- Seen through a lamp's clear window, this plate hides the works and keeps six lenses in their places.
- Datum: front face of the lens carrier, centre of the lens group; x right, y up.
- Lenses: three columns at 27 mm, two rows at 33 mm. Each has a rim 25.5 mm across, level with the datum face, and a dome 23 mm across that rises 5.5 mm in front of it.
- The carrier is 134 by 66 mm. It has round holes, 3.4 mm at the narrowest, at (±42.5, ±27), free for locating.
- In front lies the window's flange, a 4 mm border round a bowed opening of 101 by 65.4 mm. The plate passes the clamping force from the carrier to this flange, which squeezes a foam seal.
- Inside the flange there is 97 by 61 mm of room.
- Stray light must not show. Warm, dry, indoors. 8,000 a year.

It has to be black, flat and cheap, with six clean openings: black ABS, moulded, 1.8 mm thick.

The outline follows the window flange, 109 by 73.4 mm, so the whole border is backed. At top and bottom it stands 3.7 mm beyond the carrier, and there the plate itself presses the flange.

Each opening starts from a circle of 23.4 mm, which clears the 23 mm dome by 0.2 mm a side and covers the lens's rim by about 1 mm. Twelve shallow scallops widen it to 25.1 mm at most, still inside the 25.5 mm rim, so the lens can't come through. The narrowest web between neighbouring openings is about 2.6 mm.

Two pegs of 3.2 mm on the back, at opposite corners, drop into the carrier's holes and place the plate; two are enough to fix it in its plane. Two low ribs run across the front between the rows of lenses.

The model, in FreeCAD:

```python
"""Mask. Black plate whose scalloped openings hold the lenses by their rims."""

import math

import FreeCAD as App
import Part
from FreeCAD import Vector

window_outline = (50.5, 32.7, 45.5, 30.7, 10)
clear_d = 3.4
lens_pitch = (27, 33)
lens_d = 25.5
lens_clear_d = 23
flange_w = 4
mask_t, scallops = 1.8, 12
sink_screws = [(x, y) for x in (-42.5, 42.5) for y in (-27, 27)]


def barrel(outline, grow=0):
    """A rounded rectangle with four bowed sides."""
    w, h, x, y, r = outline
    top, side = (x * x / (h - y) + h - y) / 2, (y * y / (w - x) + w - x) / 2
    up = Vector(x / top, (y - h + top) / top, 0)
    out = Vector((x - w + side) / side, y / side, 0)
    corner = Vector(x, y, 0) + (up + out) * (grow / (1 + up.dot(out)))
    x, y = corner.x, corner.y
    w, h, r = w + grow, h + grow, r + grow

    # centre of the corner rounding, tangent to the top and side arcs
    top, side = (x * x / (h - y) + h - y) / 2, (y * y / (w - x) + w - x) / 2
    top_centre, side_centre = Vector(0, h - top, 0), Vector(w - side, 0, 0)
    along = side_centre - top_centre
    d = along.Length
    along = along * (1 / d)
    a = ((top - r) ** 2 - (side - r) ** 2 + d * d) / (2 * d)
    b = math.sqrt((top - r) ** 2 - a * a)
    centre = top_centre + along * a + Vector(along.y, -along.x, 0) * b

    # start, middle and end of the rounding
    up = (centre - top_centre).normalize()
    out = (centre - side_centre).normalize()
    t = centre + up * r
    m = centre + (up + out).normalize() * r
    s = centre + out * r

    points = [
        Vector(t.x, t.y, 0), Vector(0, h, 0),
        Vector(-t.x, t.y, 0), Vector(-m.x, m.y, 0),
        Vector(-s.x, s.y, 0), Vector(-w, 0, 0),
        Vector(-s.x, -s.y, 0), Vector(-m.x, -m.y, 0),
        Vector(-t.x, -t.y, 0), Vector(0, -h, 0),
        Vector(t.x, -t.y, 0), Vector(m.x, -m.y, 0),
        Vector(s.x, -s.y, 0), Vector(w, 0, 0),
        Vector(s.x, s.y, 0), Vector(m.x, m.y, 0),
    ]
    points.append(points[0])
    edges = [
        Part.Arc(*points[i:i + 3]).toShape() for i in range(0, len(points) - 1, 2)
    ]
    return Part.Face(Part.Wire(edges))


origin, z_axis = Vector(0, 0, 0), Vector(0, 0, 1)

scallop = Part.makeCylinder(2.3, mask_t, Vector(2.5 - lens_d / 2, 0, 0))
opening = (
    Part.makeCylinder(lens_clear_d / 2 + 0.2, mask_t)
    .multiFuse(
        [scallop.rotated(origin, z_axis, i * 360 / scallops) for i in range(scallops)]
    )
    .rotated(origin, z_axis, 180 / scallops)
)
openings = [
    opening.translated(Vector(i * lens_pitch[0], j * lens_pitch[1], 0))
    for i in (-1, 0, 1)
    for j in (-0.5, 0.5)
]

bars = [
    Part.makeBox(96, 1.2, 1, Vector(-48, y - 0.6, mask_t)) for y in (1.8, -1.8)
]

pegs = [
    Part.makeCylinder(clear_d / 2 - 0.1, 2, Vector(x, y, -2))
    for x, y in sink_screws[::3]
]

mask = barrel(window_outline, flange_w).extrude(Vector(0, 0, mask_t))
for hole in openings:
    mask = mask.cut(hole)
mask = mask.multiFuse(bars + pegs)

result = mask
Part.show(result)
```
